A motor's front bearing must not move in its aluminium seat, whichever way the shaft is pushed. This part holds its outer ring down. The ring is 52 mm across, its flat end face begins at 43.4 mm, and it stands 0.2 mm proud of the boss round it. The boss has four M4 threads on a 62 mm circle, 90° apart. The bearing's inner ring and a 34 mm shaft collar turn in the middle and must run free. Winding heads surround the place from 78 mm outwards. Thrust is 196 N at most, and we'd like a clamping force of about 1 kN, so that the ring can't creep round. It runs at up to 100 °C, dry. 10,000 a year.

This is a flat ring, stamped from 2 mm S355 and zinc-plated. Steel keeps its spring at 100 °C, and a plain plate is all that the job needs.

The 0.2 mm step does the clamping. The plate touches the bearing first, and the four screws then bend it down towards the boss, so it goes on pressing like a stiff spring. I estimate 1 kN or more, still to be tested; that is five times the thrust.

The bore is 45 mm: it covers the outer ring's end face from there to its edge and leaves the turning parts free. Outside it measures 71 mm, which puts 2.25 mm of metal beyond the 4.5 mm screw holes and keeps 3.5 mm from the windings all round. Both faces are alike, so it can't be fitted the wrong way up.

CAD program (build123d, mm):

```python
"""Bearing retainer."""

import math
from build123d import *

CLEARANCE = {3: 3.4, 4: 4.5, 5: 5.5}
FRONT_SHOULDER_D = 45
RETAINER_D = 71
RETAINER_T = 2
RETAINER_CIRCLE = 62


def polar(r, angle):
    return r * math.cos(math.radians(angle)), r * math.sin(math.radians(angle))


def around(circle, count, start):
    return [polar(circle / 2, start + k * 360 / count) for k in range(count)]


RETAINER_SCREWS = around(RETAINER_CIRCLE, 4, 0)

with BuildPart() as plate:
    with BuildSketch():
        Circle(RETAINER_D / 2)
        Circle(FRONT_SHOULDER_D / 2, mode=Mode.SUBTRACT)
        with Locations(*RETAINER_SCREWS):
            Circle(CLEARANCE[4] / 2, mode=Mode.SUBTRACT)
    extrude(amount=RETAINER_T)

result = plate.part
```
